A UV lamp in a water purifier stands inside a quartz sleeve, in an upright steel chamber. This part steadies the sleeve's lower end. Heights are from the chamber's flat floor.

- The chamber's bore is 35 mm.
- The sleeve is 23 mm across, with a hemispherical end whose tip hangs 9 mm up on the chamber's axis.
- Keep the tip within about 1 mm of the axis.
- If the sleeve slips, stop it within 2 mm: its upper rim stands only 6 mm above the O-ring that seals it.
- The sleeve weighs 0.55 N. Water pressure pushes it up, away from this part.
- Water enters through a hole in the side that starts 18 mm up; leave it clear.
- The part goes in from above, before the chamber's top is closed down to a 24 mm bore.
- Ultrapure water, 5 to 35 °C, under 185 or 254 nm light.
- 1,000 a year.

Quartz chips on steel, and most plastics decay in this light. PTFE withstands the light, is softer than quartz and gives nothing to the water. A plain ring turned from bar does the job.

The outside is 34.4 mm, so the ring drops down the 35 mm bore with 0.3 mm of play a side. It needs no fastening: PTFE is about twice as dense as water, so the ring stays on the floor.

The 17 mm bore catches the sleeve's round end on its edge. At a height of 12 mm, the tip hangs 3 mm inside the ring. The ball would touch the edge at 11.5 - √(11.5² - 8.5²) = 3.75 mm, so the sleeve can sink only 0.75 mm, and its rim stays well above the O-ring. The gap round it at the edge is also 0.75 mm, which keeps it near the axis without clamping it.

The ring ends 6 mm below the water inlet.

CAD program (CadQuery, mm):

```python
"""Sleeve cradle."""

import cadquery as cq

CRADLE = (34.4, 12, 17)


def make_sleeve_cradle():
    """It centres the sleeve's round end, and stops it before its rim can sink toward the O-ring."""
    return make_round(*CRADLE)


def make_round(d, height, hole=0):
    """A disc that stands on z = 0, or a ring if a hole is given"""
    profile = cq.Workplane("XY").circle(d / 2)
    if hole:
        profile = profile.circle(hole / 2)
    return profile.extrude(height)


result = make_sleeve_cradle()
```
